Two small indicator lamps on a water dispenser show when it is heating and when it is cooling, and each needs a cover that spreads the light of one LED. The cover sits in a 2.5 mm painted nylon wall, in a window 20.4 x 5.4 mm whose long sides are arcs of 31.8 mm radius and whose ends are arcs of 1.4 mm; the window runs straight through the wall, without a bevel, and the LED's board lies 14 mm behind the wall's front. It sees splashes and wiping but no load, and twenty are needed a year.

An LED behind clear plastic shows as a bright dot, so I use white acrylic, which lights up over its whole face. The outline is laser-cut, because it is flat and twenty a year aren't worth a mould.

The lens is 20 x 5 mm, with the window's four arcs drawn in by 0.2 mm all round. That gap takes the paint and a film of epoxy.

At 3 mm it is slightly thicker than the wall. It can lie about level with the front and still reach through to the back, so the glue gets the window's full depth of 2.5 mm. It has no flange or snap, since nothing pushes on it.

The part in build123d (millimetres):

```python
"""Lamp lens."""

import math
from build123d import *

SHEET = 3  # thickness of the acrylic
LAMP_W = 20
LAMP_H = 5


def oval(play):
    """Four arcs: the lens's outline with no play, and its window's with 0.2."""
    w, h, tip = LAMP_W / 2 + play, LAMP_H / 2 + play, 1.2 + play
    r = ((w - tip) ** 2 + h ** 2 - tip ** 2) / (2 * (h - tip))
    a = math.atan2(w - tip, r - h)
    u, v = r * math.sin(a), h - r + r * math.cos(a)
    with BuildSketch() as window:
        with BuildLine():
            for s in (1, -1):
                ThreePointArc((s * u, s * v), (0, s * h), (-s * u, s * v))
                ThreePointArc((s * u, -v), (s * w, 0), (s * u, v))
        make_face()
    return window.sketch


with BuildPart() as lens:
    extrude(oval(0), amount=SHEET, dir=(0, 0, 1))

result = lens.part
```
